Each sprung wheel arm of a floor robot swings 3 degrees up and down about a fixed 9.96 mm shaft, which this part holds 10 mm above the chassis plate. Taking the middle of the shaft as datum, with x along it and y toward the wheel, the arm's bushed tube is 34 mm long over its flanges. The arm's own boss, 14 mm in radius, turns with the tube and dips 4 mm into a window in the plate. Circlips on the shaft sit 26.1 mm to each side. A neighbouring bracket stands at y = 12. A castor bridge covers the space ahead of the shaft, 26 mm above the plate, and comes off before the drive does. The wheel presses up to 300 N upward, 95 mm to one side of the datum. The whole drive must lift off the chassis and return to the same place. Make 2,000 a year.

The wheel's offset makes 300 x 0.095 = 28.5 N m of rocking, so both supports belong in one piece: a fork whose two 10 mm eyes are reamed in one pass and stay in line. It is sawn from 20 mm bright S235 bar, 52 x 55 mm, and the gap is milled out.

The gap is 34.4 mm wide, leaving 0.4 mm of end play. Each cheek is 8.8 mm thick and takes about 28.5/0.043 = 660 N from it, or 8 MPa on the shaft. The gap reaches 16 mm ahead of the shaft, 2 mm beyond the arm's boss. Behind the shaft the cheeks end at 9 mm, 3 mm short of the bracket.

Two 5 mm dowel holes bring the drive back to its place, and two 6.6 mm holes take M6 button-head screws from above, once the castor bridge is off. Their 3.3 mm heads stay 2.7 mm below it.

CAD program (build123d, mm):

```python
"""Pivot block. A fork round the arm's tube. It stands on z = 0, with the middle of its bore over the origin."""

from build123d import *

CHASSIS_Z = 16
CHASSIS_T = 10
FLOOR = CHASSIS_Z + CHASSIS_T
PIVOT_Z = 36
PIVOT_L = 32
PIVOT_PLAY = 0.2
BUSH_FLANGE = 1
PIVOT_BORE = 10
BLOCK, BLOCK_BEHIND, FORK_DEEP, FORK_R = (52, 55, 20), 9, 25, 2  # its eyes end so far behind the pivot
FORK_GAP = PIVOT_L + 2 * (BUSH_FLANGE + PIVOT_PLAY)
BLOCK_SCREWS = [(-17, -25), (17, -25)]
BLOCK_DOWELS = [(-19, -38), (19, -38)]


def facing(origin, z, x=None):
    """A place whose z axis points along z."""
    return Plane(origin, x or ((1, 0, 0) if abs(z[0]) < 0.5 else (0, 0, 1)), z).location


with BuildPart() as part:
    with BuildSketch():
        with Locations((0, BLOCK_BEHIND)):
            Rectangle(*BLOCK[:2], align=(Align.CENTER, Align.MAX))
            RectangleRounded(FORK_GAP, 2 * FORK_DEEP, FORK_R, mode=Mode.SUBTRACT)
    extrude(amount=BLOCK[2])
    with Locations(facing((0, 0, PIVOT_Z - FLOOR), (1, 0, 0))):
        Hole(PIVOT_BORE / 2)
    chamfer([e for e in part.edges().filter_by(GeomType.CIRCLE) if e.is_closed and abs(e.arc_center.X) > FORK_GAP / 2 + 1], 0.3)
    for d, points in ((6.6, BLOCK_SCREWS), (5, BLOCK_DOWELS)):
        with Locations(*points):
            Hole(d / 2)

result = part.part
```
